A fixed receiving antenna on a satellite has a light dish, built as two faces on a honeycomb core 15 mm thick. This part is one face; the same part should serve front and back.

- The shape is an offset section of a paraboloid. The horn's phase centre, at the focus, is 1,390 mm from the dish's middle, 27.5° off the normal there.
- The outline is a circle of 850 mm, square to that normal. An edge band with an inside radius of 425.1 mm surrounds it.
- Four spools of 13.8 mm pass through at radius 65 mm, at 45° and every 90° on.
- It must reflect at 5.9 GHz, where the wavelength is 51 mm, with a form error under 1 mm.
- Launch gives 10 g. In orbit it meets full Sun and deep cold.
- Eight are made a year.

The core gives the dish its stiffness, so a face can be thin. I use 5052-H32 sheet of 0.5: it conducts, so it reflects without a coating of its own, and one face weighs only 0.76 kg.

An offset section isn't round about its own middle, so it can't be spun. The blank is laser cut, formed between two tools, then trimmed and pierced. The edge rises only 27 to 37 above the middle, a shallow form that this alloy takes.

Front and back are the same surface, shifted along the normal. One pair of tools therefore makes both, and the core keeps an even 15 along that direction. With eight faces a year, sharing the tools matters.

The four holes of 14 leave 0.1 of glue round each spool. The rim is left plain, since the separate band closes the core.

Without vents, the core's air stays shut in. In vacuum it presses the faces apart with 0.1 MPa, or 57 kN over the whole face, and can peel a weak bond. So each face has four vent holes of 3 at radius 200, which are kept free of glue in bonding. Each opens only a cell or two, so I ask the core's designer for perforated cell walls, through which the rest of the air reaches the vents. Holes that small don't matter at a wavelength of 51.

CAD program (build123d, mm):

```python
"""Small dish."""

import math
from collections import namedtuple
from build123d import *

def sin(angle):
    return math.sin(math.radians(angle))


def cos(angle):
    return math.cos(math.radians(angle))


def around(radius, count, start=0):
    """Points on a pitch circle."""
    return [(radius * cos(start + 360 * k / count), radius * sin(start + 360 * k / count)) for k in range(count)]


UP = (0, 0, 1)
Optics = namedtuple("Optics", "reach offset")
DISH_T = 0.5
DeckDish = namedtuple("DeckDish", "d reach tilt turn x y height rim")  # this part uses only d, reach and tilt
SMALL_DISH = DeckDish(850, 1390, 27.5, -4, -950, -620, 185, 30)
DISH_BOLTS = around(65, 4, 45)
SPOOL_D = 14
VENTS, VENT_D = around(200, 4), 3  # they let the core's air out, and are kept free of glue


def sag(optics, x, y):
    """Height of an offset paraboloid over the plane that touches its middle."""
    s, c = sin(optics.offset), cos(optics.offset)
    linear, square = 4 * optics.reach * c + 2 * x * s * c, (x * c) ** 2 + y ** 2
    return 2 * square / (linear + math.sqrt(linear ** 2 - 4 * s * s * square))


def paraboloid(optics, half):
    """A square of that surface."""
    grid = [half * (k / 15 - 1) for k in range(31)]
    return Face.make_surface_from_array_of_points([[(x, y, sag(optics, x, y)) for y in grid] for x in grid], tol=0.001, min_deg=2, max_deg=2)


def deck_optics(dish):
    return Optics(dish.reach, -dish.tilt)


def dish_layer(optics, outline, t):
    """A skin or core that lies under the dish's surface."""
    surface = paraboloid(optics, 0.54 * outline.bounding_box().size.X)
    with BuildPart() as part:
        add(Solid.extrude(surface, (0, 0, -t)))
        extrude(outline, 300, UP, both=True, mode=Mode.INTERSECT)
    return part.part


dish = SMALL_DISH
t = DISH_T

with BuildSketch() as outline:
    Circle(dish.d / 2)
    with Locations(*DISH_BOLTS):
        Circle(SPOOL_D / 2, mode=Mode.SUBTRACT)
    with Locations(*VENTS):
        Circle(VENT_D / 2, mode=Mode.SUBTRACT)

result = dish_layer(deck_optics(dish), outline.sketch, t)
```
